A robot's forearm tube hangs on this part, which also takes the roll drive. Measure from the end face of the reducer's output, with twelve M4 threads, 7 mm deep, on a 57 mm circle. A disc and shim fill the first 9 mm. The inner ring of a crossed roller bearing, 80 mm bore, follows from 9 to 25, and must be clamped against them. A fixed nut ends at 34. The tube's face lies at 48, with a spigot 89.9 mm in diameter and 4 high and eight M8 screws on a 112 mm circle. A cable sleeve, 27.8 mm in diameter, is screwed inside with three M3 screws on a 38 mm circle. Two pins, pressed into this part, set its turn: a 4 mm pin enters the output on the 57 mm circle, midway between two threads, and a 6 mm pin enters the tube on the 112 mm circle, midway between two screws and, seen from the tube, a quarter turn clockwise from the first. At the roll axis's zero, a 4 mm notch in the rim of the fixed housing, also 132 mm across, lies in line with the first pin and needs its match here. Peak loads are 620 N m of tilt and 98 N m of torque. Production is 300 a year.

The ring joins a small bearing bore to a wide tube flange, so I turn it from C45 as one stepped piece. The journal is ground to 79.99 mm, which lets it slide into the bearing when the joint is built. It ends inside the shim's bore, 0.3 mm short of the disc, so the screws clamp the ring and not the journal's end. A 91 mm shoulder presses on the ring's front.

Twelve M4 × 40 screws run through to the output. At 5 kN each their friction holds 12 × 5000 × 0.15 × 0.0285 = 257 N m, against 98. Tilt bends the journal by only about 13 MPa.

The flange is 132 mm across and 13 mm thick, which gives the M8 screws ten turns and clears the fixed nut by 1 mm. A 90 mm recess, 4.5 mm deep, takes the tube's spigot without touching its end. The 28 mm bore holds the sleeve. The ring is blackened.

CAD program (build123d, mm):

```python
"""J4 ring. Its z runs toward the tube from the seat of the reducer's flange, so the end face of the output lies at z = 21."""

import math
from typing import NamedTuple
from build123d import *

class Holes(NamedTuple):
    """Holes that go down from their places. A spot is a counterbore (diameter, height) that stands on the place."""
    places: list
    d: float
    depth: float
    kind: str = "clear"  # clear, blind, tapped, tapped through, reamed
    spot: tuple = ()
    pitch: float = 0


class Notch(NamedTuple):
    """A slot that goes down from its place, and runs out of the piece along x. Without a width it is a zero mark."""
    at: Location
    length: float
    depth: float
    width: float = 0


class Reducer(NamedTuple):
    """Heights count from the seat of the flange toward the output."""
    flange: float
    flange_height: float
    pcd: float
    screws: int
    m: int
    body: float
    depth: float
    nose: float
    nose_height: float
    output: float
    output_height: float
    output_pcd: float
    output_screws: int
    output_m: int
    output_thread: float
    bore: float
    case_pin: int
    output_pin: int
    sunk: float = 0


def polar(radius, angle):
    return radius * math.cos(math.radians(angle)), radius * math.sin(math.radians(angle))


def ring(at, pcd, count, start=0):
    return [at * Pos(*polar(pcd / 2, start + 360 * k / count)) for k in range(count)]


def raised(places, height):
    return [place * Pos(0, 0, height) for place in places]


def output_ring(unit, at=Location()):
    return ring(at * Pos(0, 0, unit.output_height), unit.output_pcd, unit.output_screws, 15)


def output_dowel(unit, at=Location()):
    place = at * Rot(0, 0, 15 - 180 / unit.output_screws) * Pos(unit.output_pcd / 2, 0, unit.output_height)
    return dowel_hole(place * Rot(180, 0, 0), unit.output_pin)


def dowel_hole(place, d):
    """The place's x lies on the line to the spigot that centres the joint."""
    return Holes([place], d, DOWEL_SEAT[d], "reamed")


PITCH = {3: 0.5, 4: 0.7, 5: 0.8, 6: 1, 8: 1.25, 10: 1.5, 12: 1.75, 16: 2}
CLEAR = {3: 3.4, 4: 4.5, 5: 5.5, 6: 6.6, 8: 9, 10: 11, 16: 18}
DRILL_POINT = 140
LEAD = 0.5  # lead-in on bores and spigots
DOWEL = 6
DOWEL_SEAT = {3: 6, 4: 6, 6: 6, 8: 10}
MARK = 4  # width of the zero mark in the flange's rim: at the roll axis's zero, a key or pin of this size lies in it and in the fixed housing's notch
J4_UNIT = Reducer(115, 9, 102, 12, 4, 90, 27.5, 90, 18, 76, 21, 57, 12, 4, 7, 36, 4, 4)
J4_SEAT_X = -181
J4_BEARING = (80, 120, 16)
J4_SHOULDERS = (91, 111)
J4_DISC = 9
J4_SHIM = (80.2, 90, 0.5)  # under the bearing's inner ring; its thickness is chosen at assembly
J4_RING_D = 132
J4_RING_WIDTH = 13
J4_RING_X = (-236, -250)
TUBE_PILOT = 90
PILOT_HEIGHT = 4
SLEEVE_SEAT = 28
J4_BEARING_Z = (J4_UNIT.output_height + J4_DISC, J4_UNIT.output_height + J4_DISC + J4_BEARING[2])
DISC_FRONT = J4_BEARING_Z[0] - J4_SHIM[2]
TUBE_PCD = 112
RING_FRONT = J4_SEAT_X - J4_RING_X[1]
SLEEVE_TOP = RING_FRONT - PILOT_HEIGHT - LEAD
SLEEVE_THREADS = Holes(ring(Pos(0, 0, SLEEVE_TOP), 38, 3), 3, 7, "tapped")
RING_THREADS = Holes(ring(Pos(0, 0, RING_FRONT), TUBE_PCD, 8, 22.5), 8, J4_RING_WIDTH, "tapped through")
RING_SUNK = 10  # the seats of the ring's screws
RING_HOLES = Holes(raised(output_ring(J4_UNIT), SLEEVE_TOP - RING_SUNK - J4_UNIT.output_height), CLEAR[4], SLEEVE_TOP - RING_SUNK - DISC_FRONT, spot=(7.5, RING_SUNK))
RING_REAR = DISC_FRONT + 0.3  # the journal is shorter than bearing and shim, so that the screws clamp the inner ring
J4_OUTPUT_DOWEL = output_dowel(J4_UNIT, Pos(0, 0, RING_REAR - J4_UNIT.output_height))
RING_MARK = Notch(Pos(J4_RING_D / 2, 0, RING_FRONT), 3, J4_RING_WIDTH + 1)
RING_DOWEL = dowel_hole(Rot(0, 0, -90) * Pos(TUBE_PCD / 2, 0, RING_FRONT), DOWEL)


def revolved(profile, at=Location()):
    """A solid of revolution about the place's z, from corners (r, z) or (r, z, fillet)."""
    face = Face(Wire.make_polygon([(p[0], 0, p[1]) for p in profile]))
    for r, z, radius in (p for p in profile if len(p) == 3):
        face = face.fillet_2d(radius, face.vertices().sort_by_distance((r, 0, z))[:1])
    return at * Solid.revolve(face, 360, Axis.Z)


def stepped(steps, side=1, lead=LEAD):
    """Corners (r, z) of the steps (diameter, from z, to z) of an outside (side 1) or a bore (-1), with their edges broken."""
    corners = []
    for k, (d, low, high) in enumerate(steps):
        free = [not 0 <= n < len(steps) or side * (d - steps[n][0]) > 3 * lead for n in (k - 1, k + 1)]
        corners += [(d / 2 - side * lead, low), (d / 2, low + lead)] if free[0] and lead else [(d / 2, low)]
        corners += [(d / 2, high - lead), (d / 2 - side * lead, high)] if free[1] and lead else [(d / 2, high)]
    return corners


def turned(outside, inside=(), lead=LEAD):
    bore = stepped(inside, -1, lead) if inside else [(0, outside[0][1]), (0, outside[-1][2])]
    return revolved(stepped(outside, 1, lead) + bore[::-1])


def tap_drill(holes):
    return round(holes.d - (holes.pitch or PITCH[holes.d]) + 0.01, 1)


def drilled_depth(holes):
    """How deep the drill's full diameter goes in a blind hole."""
    return holes.depth + (2.5 * PITCH[holes.d] if holes.kind == "tapped" else 1)


def point_length(d):
    return d / 2 / math.tan(math.radians(DRILL_POINT / 2))


def drill(*sets):
    tools = []
    for holes in sets:
        r, low = holes.d / 2, -holes.depth
        mouth = [(0, holes.spot[1]), (holes.spot[0] / 2, holes.spot[1]), (holes.spot[0] / 2, 0), (r, 0)] if holes.spot else [(0, 0.2), (r, 0.2)]
        floor = [(0, low - point_length(holes.d) * (holes.kind == "blind"))]
        if holes.kind in ("tapped", "reamed"):
            core = tap_drill(holes) if holes.kind == "tapped" else holes.d - 0.2
            floor = [(core / 2, low), (core / 2, -drilled_depth(holes)), (0, -drilled_depth(holes) - point_length(core))]
        tool = revolved([*mouth, (r, low), *floor])
        tools += [place * tool for place in holes.places]
    add(tools, mode=Mode.SUBTRACT, clean=False)


def notch(*marks):
    for mark in marks:
        with BuildSketch(Plane(mark.at)) as slot:
            with Locations((mark.length / 2, 0)):
                SlotCenterToCenter(mark.length, mark.width or MARK)
        extrude(slot.sketch, -mark.depth, mode=Mode.SUBTRACT)


RING_FLANGE = RING_FRONT - J4_RING_WIDTH
J4_JOURNAL = J4_BEARING[0] - 0.01
J4_RING = ([(J4_JOURNAL, RING_REAR, J4_BEARING_Z[1]), (J4_SHOULDERS[0], J4_BEARING_Z[1], RING_FLANGE), (J4_RING_D, RING_FLANGE, RING_FRONT)],
           [(SLEEVE_SEAT, RING_REAR, SLEEVE_TOP), (TUBE_PILOT, SLEEVE_TOP, RING_FRONT)])

with BuildPart() as output:
    add(turned(*J4_RING))
    drill(RING_THREADS, RING_HOLES, SLEEVE_THREADS, RING_DOWEL, J4_OUTPUT_DOWEL)
    notch(RING_MARK)

result = output.part
```
